This piece insulates the rear half of a stepper motor's stator and carries the winding's ends and a circuit board. z = 0 is the stack's rear face, z rearward.

- Stack: 55 long, eight poles 6.3 wide every 45° from x. Slots run from flats at 19.1 to flats at 25.45, cut at 26.6 between poles, with mouths 1.85 wide. A second insulator fills the front half.
- Winding: 33 turns a pole, wire 0.65 over enamel, needle-wound under tension.
- Four bought pins, 1 × 6.3, at radius 25.9, ±22.5° and ±67.5°, z 0.9 to 7.2. Each takes two wraps of wire.
- Board: 1.6 thick, lying at z = 4.8, with 1.6-wide slots at radius 25.9, at 112.5°, 157.5°, 202.5° and 247.5°.
- Cover: flats at 25.6 or more, floor at 7.9.

The winding reaches about 110 °C. 50,000 a year.

The winding's 110 °C settles the material: I use flame-retardant glass-filled PBT, good for 130 °C, moulded round the pins.

- Slot liners are 0.8 thick with 0.05 play to the iron at the mouth and 0.5° draft. They reach 27.3 down, just short of mid-stack.
- Saddles 0.9 thick cover the pole ends. Their edges are rounded to 0.6 so that the wire isn't kinked.
- An outer rim and inner fences, 4.8 high, make a bobbin of each pole. The rim also sets the board's height. A notch at each pole lets the wire drop to its first layer.
- Each pin sits 1.9 deep in a boss. A neck in the pin keys it. The boss stops at z = 2.8, which leaves 2 mm below the board for the wraps.
- Four 1.4 pegs pass through the board's slots and are staked over it. The heads end at 7.1, below the cover's floor.

The part in CadQuery (millimetres):

```python
"""Terminal insulator. The rear one: it carries the four terminal pins, and the board on four staked pegs."""

import math
import cadquery as cq

BORE = 35
POLES = 8
POLE_W, SHOE_AT, YOKE_AT, SLOT_END = 6.3, 19.1, 25.45, 26.6
PUNCH_R = 0.15  # the corners of the stack's slots are rounded by this
POLE_PITCH = 360 / POLES
DRAFT_OUT = 1
LEAD_IN = 0.3
LINER, LINER_PLAY, LINER_L, LINER_DRAFT = 0.8, 0.05, 27.3, 0.5
SADDLE_T, RIM_H, RIM_LAP, RIM_R, LINER_MOUTH = 0.9, 4.8, 0.1, 2, 2.4
ENTRY_W = 8.4
BOSS_D, BOSS_AT = 2.7, 25.9  # one at the end of each slot, for a peg or a terminal pin
PEG_D = 1.4
PIN_D, PIN_L, PIN_SEAT = 1, 6.3, 2.8  # terminal pins, moulded into bosses that end at PIN_SEAT
PIN_NECK_D, PIN_NECK_L, PIN_NECK_AT = 0.7, 0.6, 0.6  # keys a pin in the plastic
WIRE = 0.6
WIRE_R = 0.9
POLE_ANGLES = [k * POLE_PITCH for k in range(POLES)]
BOSS_ANGLES = [(k - 1.5) * POLE_PITCH for k in range(POLES)]
PIN_ANGLES, STAKE_ANGLES = BOSS_ANGLES[:4], BOSS_ANGLES[4:]  # pins on the +x side, the board's pegs opposite
BOARD_T = 1.6


def sin(degrees):
    return math.sin(math.radians(degrees))


def cos(degrees):
    return math.cos(math.radians(degrees))


def tan(degrees):
    return math.tan(math.radians(degrees))


def corners(sides):
    """Corner points of an outline, given counterclockwise as (direction of the outward normal, distance from z axis)."""
    points = []
    for (a, p), (b, q) in zip(sides, sides[1:] + sides[:1]):
        points.append(((p * sin(b) - q * sin(a)) / sin(b - a), (q * cos(a) - p * cos(b)) / sin(b - a)))
    return points


def chamfered(sides, length):
    """The outline with all its corners chamfered."""
    result = []
    for (a, p), (x, y), (b, _) in zip(sides, corners(sides), sides[1:] + sides[:1]):
        turn = (b - a + 180) % 360 - 180
        middle = a + turn / 2
        result += [(a, p), (middle, x * cos(middle) + y * sin(middle) - length * sin(turn / 2))]
    return result


def drafted(sides, height, angle, z=0):
    """An outline drawn out by height along z; it narrows by the draft angle on its way, or widens if that is negative."""
    inset = abs(height) * tan(angle)
    start = [cq.Vector(x, y, z) for x, y in corners(sides)]
    end = [cq.Vector(x, y, z + height) for x, y in corners([(a, p - inset) for a, p in sides])]
    outlines = [start, end]
    for i in range(len(start)):
        outlines.append([start[i - 1], start[i], end[i], end[i - 1]])
    faces = [cq.Face.makeFromWires(cq.Wire.makePolygon(points, close=True)) for points in outlines]
    return cq.Workplane(obj=cq.Solid.makeSolid(cq.Shell.makeShell(faces)))


def around(part, angles):
    """Copies of a part, turned about z."""
    copies = [
        solid.rotate(cq.Vector(0, 0, 0), cq.Vector(0, 0, 1), angle)
        for angle in angles
        for solid in part.solids().vals()
    ]
    return cq.Workplane(obj=cq.Compound.makeCompound(copies))


def turned(*points):
    """A profile of (radius, z) points, revolved about z."""
    return cq.Workplane("XZ").polyline(points).close().revolve(360, (0, 0, 0), (0, 1, 0))


def cone(r1, r2, height, z):
    """A cone at the place of a boss on the x axis."""
    return cq.Workplane(obj=cq.Solid.makeCone(r1, r2, height, cq.Vector(BOSS_AT, 0, z), cq.Vector(0, 0, 1)))


def rectangle(x1, x2, y1, y2):
    return [(0, x2), (90, y2), (180, -x1), (270, -y1)]


def octagon(apothem):
    return [(angle, apothem) for angle in POLE_ANGLES]


def winding_slot(inset):
    """The slot between the first two poles, less inset."""
    yoke, end, shoe, pole = YOKE_AT - inset, SLOT_END - inset, SHOE_AT + inset, POLE_W / 2 + inset
    return [
        (0, yoke),
        (POLE_PITCH / 2, end),
        (POLE_PITCH, yoke),
        (POLE_PITCH + 90, -pole),
        (POLE_PITCH + 180, -shoe),
        (180, -shoe),
        (270, -pole),
    ]


def slot_mouths(height, angle):
    mouth = rectangle(BORE / 2 - 0.5, BORE / 2 + 5.5, -LINER_MOUTH / 2, LINER_MOUTH / 2)
    return around(drafted(mouth, height, angle), BOSS_ANGLES)


def bosses():
    r = BOSS_D / 2
    boss = cone(r + LINER_L * tan(LINER_DRAFT), r - RIM_H * tan(LINER_DRAFT), LINER_L + RIM_H, -LINER_L)
    return around(boss, BOSS_ANGLES)


def liner_rooms():
    """What is left of the slots inside the liners."""
    rooms = around(drafted(winding_slot(LINER_PLAY + LINER), -LINER_L, LINER_DRAFT), POLE_ANGLES)
    return rooms.union(slot_mouths(-LINER_L, LINER_DRAFT)).cut(bosses())


def stud(d):
    """A stud through the board, with the head that a hot punch melts it into."""
    r = d / 2
    return turned((0, 0), (r, 0), (r, BOARD_T), (d, BOARD_T), (0.7 * d, BOARD_T + r), (0, BOARD_T + r))


def bobbin():
    """What both insulators share. It lies on the stack's face at z = 0; the slot liners reach down to the stack's middle."""
    skin = LINER_PLAY + LINER
    fence = (
        drafted(octagon(SHOE_AT + skin), RIM_H, LINER_DRAFT)
        .cut(drafted(octagon(SHOE_AT - RIM_LAP), RIM_H, -LINER_DRAFT))
        .cut(slot_mouths(RIM_H, -LINER_DRAFT))
    )
    saddle = (
        cq.Workplane("YZ", origin=(SHOE_AT + skin / 2, 0, 0))
        .center(0, SADDLE_T / 2)
        .rect(POLE_W + 2 * skin, SADDLE_T)
        .extrude(YOKE_AT - SHOE_AT - skin)
        .edges("|X and >Z")
        .fillet(WIRE_R - WIRE / 2)
    )
    entry = rectangle(YOKE_AT - 2 * LINER, YOKE_AT + 2 * LINER, -ENTRY_W / 2, ENTRY_W / 2)

    trough = []
    for angle in POLE_ANGLES:
        trough += [(angle, YOKE_AT - skin), (angle + POLE_PITCH / 2, SLOT_END - skin)]

    # outer rim, inner fences and the saddles between them make a bobbin on each pole
    rim = corners(octagon(YOKE_AT + RIM_LAP))
    outline = cq.Sketch().polygon(rim + rim[:1]).vertices().fillet(RIM_R)
    return (
        cq.Workplane("XY")
        .placeSketch(outline)
        .extrude(RIM_H, taper=LINER_DRAFT)
        .cut(drafted(trough, RIM_H, -LINER_DRAFT).cut(bosses()))
        .cut(around(drafted(entry, RIM_H, -DRAFT_OUT, SADDLE_T), POLE_ANGLES))
        .union(fence)
        .union(around(saddle, POLE_ANGLES))
        .union(around(drafted(chamfered(winding_slot(LINER_PLAY), PUNCH_R), -LINER_L, LINER_DRAFT), POLE_ANGLES))
        .cut(liner_rooms())
    )


def make_terminal_pin():
    r, neck_r, neck_end = PIN_D / 2, PIN_NECK_D / 2, PIN_NECK_AT + PIN_NECK_L
    return turned(
        (0, 0),
        (r - LEAD_IN, 0),
        (r, LEAD_IN),
        (r, PIN_NECK_AT),
        (neck_r, PIN_NECK_AT),
        (neck_r, neck_end),
        (r, neck_end),
        (r, PIN_L - LEAD_IN),
        (r - LEAD_IN, PIN_L),
        (0, PIN_L),
    )


wrap_room = cone(BOSS_D, BOSS_D + RIM_H * tan(DRAFT_OUT), RIM_H, PIN_SEAT)
start_way = drafted(
    rectangle(YOKE_AT - 2 * LINER, YOKE_AT + 2 * LINER, -YOKE_AT * tan(POLE_PITCH / 2), 0),
    RIM_H,
    -DRAFT_OUT,
    (PIN_SEAT + RIM_H) / 2,
)

result = (
    bobbin()
    .cut(around(wrap_room, PIN_ANGLES))
    .cut(around(start_way, [POLE_PITCH, 2 * POLE_PITCH]))
    .cut(around(make_terminal_pin().translate((BOSS_AT, 0, SADDLE_T)), PIN_ANGLES))
    .union(around(stud(PEG_D).translate((BOSS_AT, 0, RIM_H)), STAKE_ANGLES))
)
```
